A cap closes the outer end of each drive wheel on a pool robot and turns with it at 25 rpm, often brushing along tiles. Taking the wheel's end face as zero, the rim has a lip of 125.5 mm bore between 1.0 and 1.8 mm deep, a groove of 126.6 mm behind it, and spokes that begin 5.5 mm down. The axle's screw head ends 2.6 mm below zero. A fixed side cover surrounds the cap with a 127.2 mm hole and has its outer face 7.5 mm above zero. Pool water, sun and knocks are normal, and the yearly need is 60,000.

The cap must go on without tools and stay on, so its ring ends in a bead that springs behind the rim's lip. The bead stands 0.45 mm over the lip's bore. That stretches or squeezes the plastic by 0.45 / 62.7 = 0.7%, which ASA takes without harm. ASA also keeps its colour in the sun.

Outside, the cap is 125 mm across, which leaves 1.1 mm to the fixed cover for play and some grit. Its bevelled rim stands 1.5 mm past the cover's face and meets the tiles first. The face inside the rim is sunk by about 3 mm; a raised middle and three bars on it end at least 1.2 mm below the rim, so they don't scrape.

The shell is about 2.3 mm thick and follows the dish. The bars are solid, so a slight sink may show on them. It is injection moulded in two halves that part at the bead, which needs no slides.

The model, in CadQuery:

```python
"""Hubcap. It lies about z, which points outward from the wheel; the wheel's end face is at z = 40.5 (DRUM_END), not at zero."""

import math
import cadquery as cq

CORNER_R = 1.2
GAP = 0.3
TOOTH_PITCH = 13.2
WHEEL_TEETH = 34
WHEEL_R = WHEEL_TEETH * TOOTH_PITCH / (2 * math.pi)
BELT = 3.2
BELT_TOOTH = 3.5
DRUM_END = 40.5
HUBCAP_R = 62.5
HUBCAP_OUT = 49.5


def oblong(x0, x1, y0, y1, r):
    return cq.Sketch().rect(x1 - x0, y1 - y0).vertices().fillet(r).reset().moved(cq.Location(((x0 + x1) / 2, (y0 + y1) / 2, 0)))


def block(x0, x1, y0, y1, root, tip, r, draft):
    """A block with corners r that has these sizes at its root, and narrows toward its tip by the draft."""
    less = abs(tip - root) * math.tan(math.radians(draft))
    base = oblong(x0, x1, y0, y1, r)
    end = oblong(x0 + less, x1 - less, y0 + less, y1 - less, r - less)
    return (
        cq.Workplane("XY", origin=(0, 0, root))
        .placeSketch(base, end.moved(cq.Location((0, 0, tip - root))))
        .loft(ruled=True)
    )


def turned(*points):
    """A ring about z from its section, as (r, z); a third size rounds that corner."""
    outline = [(r, z) for r, z, *_ in points]
    section = cq.Sketch().polygon(outline + outline[:1])
    for r, z, radius in (point for point in points if len(point) == 3):
        section = section.reset().vertices(cq.NearestToPointSelector((r, z, 0))).fillet(radius)
    return cq.Workplane("XZ").placeSketch(section.reset()).revolve(360, (0, 0, 0), (0, 1, 0))


WHEEL_DRUM = WHEEL_R - BELT / 2 - BELT_TOOTH - GAP

r, top, ring = HUBCAP_R, HUBCAP_OUT, WHEEL_DRUM - 3.35
cap = turned((0, top - 1.3), (12.5, top - 1.7), (13.3, top - 2.9), (r - 9.5, top - 3.3, CORNER_R), (r - 5.5, top), (r - 4, top), (r, top - 2.6),
             (ring - 0.05, DRUM_END - 1.9), (ring + 0.5, DRUM_END - 2.45), (ring + 0.5, DRUM_END - 3), (ring - 0.6, DRUM_END - 5.5), (ring - 1.7, DRUM_END - 5.5),
             (ring - 2, top - 3.8, CORNER_R), (r - 4.7, top - 2.6, CORNER_R), (r - 8.5, top - 5.6), (12, top - 5.2), (11, top - 4, CORNER_R), (0, top - 3.7))
spoke = block(26, r - 6.5, -3.6, 3.6, top - 3.6, top - 1.2, 3.4, 35)
for k in range(3):
    cap = cap.union(spoke.rotate((0, 0, 0), (0, 0, 1), 360 * k / 3))

result = cap
```
